The right wall of an indoor power duct has a slot through which two earth screws are reached. Behind the wall an earth bar runs 1.5 mm away, and a 1 mm wire pushed through the slot could slip sideways into that gap. This part shuts the gap round the slot.

Take the slot's middle as datum, y along the duct and z up. The slot is 25 mm long and 12 mm high, with round ends. The screws sit at y ±6.5 on 11 mm washers, and must stay within reach of a key. Below, a panel flange already fills the gap up to z -7. Above, the gap is empty up to z 19.

The part goes onto the bar before the wall is fitted. Nothing moves afterwards, and the air stays between -5 and 40 °C. Yearly need: 2,000.

Wall and bar are flat and 1.5 mm apart, so a flat piece of soft foam is enough. It is 2.2 mm thick, and the wall squeezes it by (2.2 - 1.5) / 2.2 = 32%, which takes up unevenness in both sheets. It is self-adhesive, so it stays on the bar until the wall goes on.

The shape is an arch and not a ring, because the panel flange closes the lower side. The feet end at z -6.7. The 0.3 mm left over the flange keeps the foam from riding up on it, and is too narrow for a 1 mm wire.

The opening is 25 mm wide and its top lies at z 6, in line with the slot, so the washers keep 0.5 mm at the sides and above. Legs and top are 4 mm wide. A steel-rule die cuts the outline, with 0.5 mm corner radii, in one stroke.

CAD program (OpenSCAD, mm):

```openscad
// Slot gasket. It closes the gap between the earth bar and the right wall, round the slot for the earth screws.
// The duct's y and z are drawn as x and y here, and the slot's middle lies at x 86, y 43. The face at z = 0 sticks to the bar.

$fn = 96;

SHEET = 1.5;
FOOT_Z = 8;  // lower edge of the right wall
FLOOR_Z = FOOT_Z + 2 * SHEET;  // top of the bottom panel
FLANGE_H = 26.5;
CLIP_Y = [73, 99];
BOND_Y = (CLIP_Y[0] + CLIP_Y[1]) / 2;
BOND_Z = FOOT_Z + 35;
BOND_PITCH = 13;
BOND_SLOT_W = 12;
GASKET_W = 4;  // an arch round the screws' heads, which stands over the bottom panel's flange
GASKET_PLAY = 0.3;
GASKET_FOOT = FLOOR_Z - SHEET + FLANGE_H + GASKET_PLAY;
SEAL_R = 0.5;
SEAL_T = 2.2;  // the wall squeezes it to the 1.5 mm gap

// Its opening is as long as the wall's slot, and their tops are in line.
module gasket_outline() {
    near = BOND_Y - (BOND_PITCH + BOND_SLOT_W) / 2;
    far = BOND_Y + (BOND_PITCH + BOND_SLOT_W) / 2;
    top = BOND_Z + BOND_SLOT_W / 2;
    polygon([
        [near - GASKET_W, GASKET_FOOT], [near, GASKET_FOOT], [near, top], [far, top], [far, GASKET_FOOT],
        [far + GASKET_W, GASKET_FOOT], [far + GASKET_W, top + GASKET_W], [near - GASKET_W, top + GASKET_W]
    ]);
}

// Rounds the outer and the inner corners alike.
module rounded(r) {
    offset(r = r) offset(r = -2 * r) offset(delta = r) children();
}

linear_extrude(height = SEAL_T)
    rounded(SEAL_R) gasket_outline();
```
